The lower link of a survey arm leans sideways on a gear at its front and an idle bearing at its back. We need the piece that joins that bearing to the link's barrel, two a year.

Datum: the lean axis, x forward from the barrel's axis, with z up the link from the lean axis. The bearing is 50 × 65 × 7 mm, its front face at x = −71.5; its inner ring sits on a fixed bell. The bell is 90 mm across and fills the space forward of x = −70.5. A brake 46 mm across passes out backward through the bearing's middle. The arm's cable trunk, 9.5 mm thick, comes from behind to a clip under the barrel; where it crosses the plate, its middle runs forward at y = 0, z = 97 to 99.

The barrel offers a flat at x = −36, from z = 105 to 129 and 66 mm wide. It has four M5 threads at y = ±15, z = 111 and 123, and two 6 mm dowels at y = ±23, z = 117, standing out 7 mm.

The gear's own bearing lies 112 mm in front of this one. When the arm pitches with its peak of 372 N m, the idle bearing sees 3.3 kN along the link.

Bearing and barrel flat lie 35.5 mm apart in x, so the plate must be cranked. It stands upright round the bearing, 9 mm thick and 1 mm behind the bell, then slopes in above the bell to a foot 12 mm thick on the flat.

The crank turns the 3.3 kN into bending. Near the top of the slope, about 30 mm out of line, two legs 15 mm wide and 11.7 mm thick see 3,300 × 30 / 680 mm³, or roughly 145 MPa. I take 7075, which yields near 500 MPa, and mill it from the solid, because a bend this sharp in that alloy would crack.

The bearing's seat is 65.02 mm, cut from the front, with a 2 mm lip behind the ring and a 62 mm opening for the brake. A window in the slope lets the cable trunk through and saves weight. Its top edge, at z = 104.5, clears the trunk by only about 0.75 mm, so the window's edges, sharp as drawn, must be rounded by 0.5 mm. The foot has four sunk M5 screws, and the two dowels fix the bearing's place against the gear.

CAD program (OpenSCAD, mm):

```openscad
// Link rear plate.

$fn = 180;
eps = 0.01;

M5_CLEARANCE = 5.5;  // ISO 273 medium
M5_COUNTERBORE = 9.5;
LEAD_IN = 0.5;
SLIP = 0.02;
SEAT = 0.02;  // ball bearings: bonded or sliding in an H7 seat
BEARING_6810 = [50, 65, 7];  // bore, outside, width

REAR_PLATE = -71.5;
LINK_FLAT = 36;
LINK_TOP = 128.5;
LINK_HALF = 28;
BARREL_BOTTOM = 105;
LINK_GRIP = 6.5;  // what the screws clamp
LINK_SINK = 17;  // how deep the heads lie
DOWEL_D = 6;

inner = REAR_PLATE;
outer = REAR_PLATE - 9;

function unit(v) = v / norm(v);

// The arc that rounds corner b, between a and c.
function rounded(a, b, c, r) =
    r == 0 ? [b] :
    let (
        back = unit(a - b),
        on = unit(c - b),
        centre = b + (back + on) * r / abs(cross(back, on)),
        turn = atan2(cross(-back, on), -back * on),
        start = atan2(-back.y, -back.x) - 90 * sign(turn),
        n = ceil($fn * abs(turn) / 360)
    )
    [for (k = [0:n]) let (t = start + turn * k / n) centre + r * [cos(t), sin(t)]];

// The face inside corners [x, y, radius], given in either sense.
module outline(corners) {
    n = len(corners);
    p = [for (c = corners) [c.x, c.y]];
    polygon([
        for (i = [0:n - 1])
            each rounded(p[(i + n - 1) % n], p[i], p[(i + 1) % n], corners[i][2])
    ]);
}

// Extrudes a (y, z) outline along x, from start to end.
module slab_x(start, end) {
    translate([start, 0, 0])
        rotate([90, 0, 90])
            linear_extrude(end - start)
                children();
}

// A seat down from z = 0, with a lip behind the outer ring.
module bearing_seat(bearing, depth, lip = 3) {
    r = (bearing[1] + SEAT) / 2;
    width = bearing[2];
    lip_r = (bearing[1] - lip) / 2;
    rotate_extrude()
        polygon([
            [0, eps], [r + LEAD_IN, eps], [r + LEAD_IN, 0], [r, -LEAD_IN],
            [r, -width], [lip_r, -width], [lip_r, -depth - eps], [0, -depth - eps]
        ]);
}

// A counterbored hole; z = 0 is under the screw's head.
module clearance_hole() {
    translate([0, 0, -LINK_SINK])
        cylinder(d = M5_COUNTERBORE, h = LINK_SINK);
    translate([0, 0, -eps])
        cylinder(d = M5_CLEARANCE, h = LINK_GRIP + 2 * eps);
}

difference() {
    intersection() {
        rotate([90, 0, 0])
            linear_extrude(80, center = true)
                outline([
                    [inner, -40, 0],
                    [outer, -40, 0],
                    [outer, 52, 11],
                    [-LINK_FLAT - 12, 108, 11],
                    [-LINK_FLAT - 12, LINK_TOP, 0],
                    [-LINK_FLAT, LINK_TOP, 0],
                    [-LINK_FLAT, BARREL_BOTTOM, 0],
                    [inner, 48, 11]
                ]);
        slab_x(outer - 1, 0)
            hull() {
                circle(38);
                for (side = [-1, 1])
                    translate([side * (LINK_HALF - 3), LINK_TOP - 3])
                        circle(3);
            }
    }

    translate([inner, 0, 0])
        rotate([0, 90, 0])
            bearing_seat(BEARING_6810, 9);

    slab_x(outer - 1, 0)
        outline([[-22, 48, 8], [22, 48, 8], [14, 104.5, 8], [-14, 104.5, 8]]);

    for (y = [-15, 15], z = [111, 123])
        translate([-LINK_FLAT - LINK_GRIP, y, z])
            rotate([0, 90, 0])
                clearance_hole();

    // slip holes, over the dowels
    for (y = [-23, 23])
        translate([-LINK_FLAT - 12 - eps, y, 117])
            rotate([0, 90, 0])
                cylinder(d = DOWEL_D + SLIP, h = 12 + 2 * eps);
}
```
